An AC magnet's pull drops to nothing a hundred times a second unless part of the flux is delayed, and this closed conductor does that on one outer pole of a contactor's core. The part of the pole to be enclosed is 2.8 wide and 11 deep; on its inner side is a slot 1.4 wide and 2.4 deep from the pole face, on its outer side 2.5 of free room and a notch 0.3 deep, from 0.9 to 2.4 below the face. The poles strike each other at every closing, a million times in all, so nothing may stand above the face or work loose; 400,000 are needed a year.

The delaying current is induced, so the ring must be one unbroken loop of low resistance. Pure copper, pierced and blanked from 1.5 mm sheet, gives that without a joint.

The window is 11.2 x 3.0 mm, which leaves 0.1 mm round the enclosed pole. The bars are 1.2 mm wide: the inner one then has 0.1 mm per side in its slot, and the outer one stays well within the free room. Before staking, the section of each bar is 1.2 x 1.5 = 1.8 mm².

On the bottom of the slot, the ring's top lies 2.4 - 1.5 = 0.9 mm below the pole face, out of reach of the blow. To hold it, the middle of the outer bar is staked inward by 0.4 mm. This takes up the 0.1 mm play and fills the 0.3 mm notch. Tumbling removes the burrs first.

The part in CadQuery (millimetres):

```python
"""Shading ring. Staking drives the middle of the outer bar into the notch of the pole."""

import math

import cadquery as cq

CORNER = 0.6
STACK = 11
RING_T = 1.5
RING_WEB = 1.2
SHADED = 2.8
RING_PLAY, RING_DENT = 0.1, 0.4
RING_WINDOW = (STACK + 2 * RING_PLAY, SHADED + 2 * RING_PLAY)
staked = True

ring = (
    cq.Workplane("XY")
    .rect(*[size + 2 * RING_WEB for size in RING_WINDOW])
    .extrude(RING_T)
    .edges("|Z")
    .fillet(CORNER)
)
window = cq.Workplane("XY").rect(*RING_WINDOW).extrude(RING_T)
ring = ring.cut(window)

if staked:
    top = RING_WINDOW[1] / 2
    wide = STACK / 4
    narrow = wide - RING_DENT / math.tan(math.radians(30))
    dent = (
        cq.Workplane("XY")
        .polyline([
            (-wide, top),
            (-narrow, top - RING_DENT),
            (narrow, top - RING_DENT),
            (wide, top),
        ])
        .close()
        .extrude(RING_T)
    )
    ring = ring.union(dent).cut(dent.translate((0, RING_WEB, 0)))

result = ring
```
